This swinging carrier holds both side brushes of a floor robot and lifts them together. Datum: midway between the brush axes, on the motors' seat.
- Gear motors, 42 across, stand on the seat at 217 each side: pilot 25, four M4 on a 35 circle.
- Pivots: 10 mm journals, 127 behind and 17 above, on walls 494 apart. The left one locates; the right must allow 3 mm each way.
- An actuator pulls with 200 N, fore and aft, on an M6 post at the left wall, 135 behind and 170 above.
- A castor swivels about a point 105 behind on the centreline and needs a radius of 100.
- A tube, 20 by 15 and 476 long, will be welded underneath, 28 ahead of the datum, against twist.
- Each brush turns with up to 3.8 N m.
- Dust and grit. 1,000 a year.

Seat, pivots and lever have to keep their places to one another, so I make them one piece of 3 mm S235, laser-cut and bent up at both sides. Outside it measures 488, which leaves 3 to each wall.

The castor takes the middle. There the floor shrinks to a strip 30 wide, and it widens toward the sides to carry the motors. Such a strip twists easily; the tube under it makes the right brush rise with the left.

The right flange ends just above its pivot. The left one goes on up as the lever. Where it leaves the flange it is 34 wide, and 200 N x 140 mm gives about 49 MPa there. The pivot holes are 10.3, free on their journals.

The piece is too large to tumble, so a chamfer mill breaks the floor's edges before tube and carrier are powder-coated together.

CAD program (build123d, mm):

```python
"""Brush carrier. Swings on two flanges that reach the motors; the left one rises as the lift's lever. Here z = 0 lies at the bristles' tips, 93 under the motors' seat, and +x points to the rear."""

import math
from build123d import *

SIDES = (-1, 1)  # left, right
sin, cos, tan = (lambda angle, f=f: f(math.radians(angle)) for f in (math.sin, math.cos, math.tan))
PLATE = 3
CHEEK_Y = 250
FLOAT = 3  # by so much the welded frame may be wider or narrower: each pivot is located on one side and floats on the other
ANCHOR_AT = (-150, 290)
ACTUATOR_L = 160
STROKE = 40
PRESS = 13  # at work the actuator goes so much further down: each side brush then lies on the floor with 8 N of its weight, and follows dips and wear
LIFT = STROKE - PRESS
POST_D = 10
BRUSH_X = -489
BRUSH_Y = 217
BRUSH_R = 186
BRUSH_TILT = 5
CARRIER_H, CARRIER_PIVOT, CARRIER_HALF = 90, (127, 110), CHEEK_Y - PLATE - FLOAT
TUBE_U = -28
TUBE_SIZE = (20, 15)
GEARMOTOR_PCD = 35


def tipped(at, angle):
    """A plane through (x, z) that rises toward the rear by angle."""
    return Plane((at[0], 0, at[1]), (cos(angle), 0, sin(angle)), (-sin(angle), 0, cos(angle)))


def polar(r, angle, about=(0, 0)):
    return about[0] + r * cos(angle), about[1] + r * sin(angle)


CARRIER = tipped((BRUSH_X, BRUSH_R * sin(BRUSH_TILT) + 0.5), BRUSH_TILT)  # through the bristles' tips
BRUSH_RAM = polar(ACTUATOR_L + LIFT, 180, ANCHOR_AT)
BRUSH_EYE = polar(STROKE, 180, BRUSH_RAM)  # the side brushes are pulled up by the far end of a slot in the actuator's link


def wire(corners, plane=Plane.XY, height=0):
    """The closed outline, at a height over the plane."""
    points = [plane.from_local_coords((c[0], c[1], height)) for c in corners]
    ends, edges = [], []
    for k, (corner, p) in enumerate(zip(corners, points)):
        a, b = (points[k - 1] - p).normalized(), (points[(k + 1) % len(points)] - p).normalized()
        r, half = corner[2] if len(corner) > 2 else 0, a.get_angle(b) / 2
        ends.append((p + a * (r / tan(half)), p + (a + b).normalized() * (r / sin(half) - r), p + b * (r / tan(half))) if r else (p,))
    for here, after in zip(ends, ends[1:] + ends[:1]):
        edges += [Edge.make_three_point_arc(*here)] if len(here) > 1 else []
        edges += [Edge.make_line(here[-1], after[0])] if (here[-1] - after[0]).length > 1e-5 else []
    return Wire(edges)


def face(corners, plane=Plane.XY, height=0):
    return Face(wire(corners, plane, height))


def rect(u0, u1, v0, v1, r=0):
    return [(u0, v0, r), (u1, v0, r), (u1, v1, r), (u0, v1, r)]


def circle(d, count, at=(0, 0), start=0):
    return [polar(d / 2, start + k * 360 / count, at) for k in range(count)]


def both_sides(half):
    """An outline that is symmetric about its first axis, from one half."""
    return half + [(c[0], -c[1], *c[2:]) for c in reversed(half)]


def prism(corners, low, high, plane=Plane.XY):
    return Solid.extrude(face(corners, plane, low), plane.z_dir * (high - low))


def rod(d, at, low, high, plane=Plane.XY, taper=0):
    """A round bar along the plane's normal; a taper narrows it toward high."""
    base = Plane(plane.from_local_coords((at[0], at[1], low)), plane.x_dir, plane.z_dir * math.copysign(1, high - low))
    length = abs(high - low)
    return Solid.make_cone(d / 2, d / 2 - length * tan(taper), length, base) if taper else Solid.make_cylinder(d / 2, length, base)


def cut(*shapes):
    add(list(shapes), mode=Mode.SUBTRACT)


def holes(d, places, low, high, plane=Plane.XY):
    return [rod(d, at, low, high, plane) for at in places]


def folded(line, t, r=None):
    """The outline of a sheet of thickness t that lies left of the line, with bends of inner radius r."""
    points, r, near, far = [Vector(p) for p in line], r or t, [], []
    for k, p in enumerate(points):
        a, b = (p - points[k - 1] if k else points[1] - p).normalized(), (points[k + 1] - p if k + 1 < len(points) else p - points[k - 1]).normalized()
        q, turn = p + Vector(-a.Y - b.Y, a.X + b.X) * (t / (1 + a.dot(b))), a.cross(b).Z
        radii = (0, 0) if abs(turn) < 1e-6 else (r + t, r) if turn > 0 else (r, r + t)
        near.append((p.X, p.Y, radii[0]))
        far.append((q.X, q.Y, radii[1]))
    return near + far[::-1]


pivot, flat = CARRIER_PIVOT, CARRIER_HALF - 2 * PLATE
eye = tuple(CARRIER.to_local_coords(Vector(BRUSH_EYE[0], 0, BRUSH_EYE[1])))[::2]
u0, u1, root = TUBE_U - TUBE_SIZE[0] / 2, pivot[0] + 20, CARRIER_H + 2 * PLATE + 2
ears = {1: [(u0, root), (u1, root), (u1, pivot[1] + 13, 8), (pivot[0] - 12, pivot[1] + 13, 8), (u0, root + 8, 4)],
        -1: [(u0, root), (u1, root), (u1, eye[1] + 13, 11), (eye[0] - 12, eye[1] + 13, 11), (pivot[0] - 14, pivot[1] + 12, 10), (u0, root + 8, 4)]}
outline = both_sides([(u0, flat), (u1, flat), (u1, 190, 6), (40, 165, 20), (-8, 110, 20)])  # cut back for the caster
with BuildPart() as carrier:
    add(prism(outline, CARRIER_H, CARRIER_H + PLATE))
    add(prism(folded([(-CARRIER_HALF, root), (-CARRIER_HALF, CARRIER_H), (CARRIER_HALF, CARRIER_H), (CARRIER_HALF, root)], PLATE), u0, u1, Plane.YZ) - prism(rect(u0, u1, 5 - flat, flat - 5), 0, 200))
    for side in SIDES:
        add(prism(ears[side], -side * CARRIER_HALF, -side * (CARRIER_HALF - PLATE), Plane.XZ))
        cut(rod(25.4, (0, side * BRUSH_Y), 0, 200), *holes(4.5, circle(GEARMOTOR_PCD, 4, (0, side * BRUSH_Y), 45), 0, 200))
    cut(rod(POST_D + 0.3, pivot, -300, 300, Plane.XZ), rod(6.4, eye, 0, 300, Plane.XZ))

result = carrier.part
```
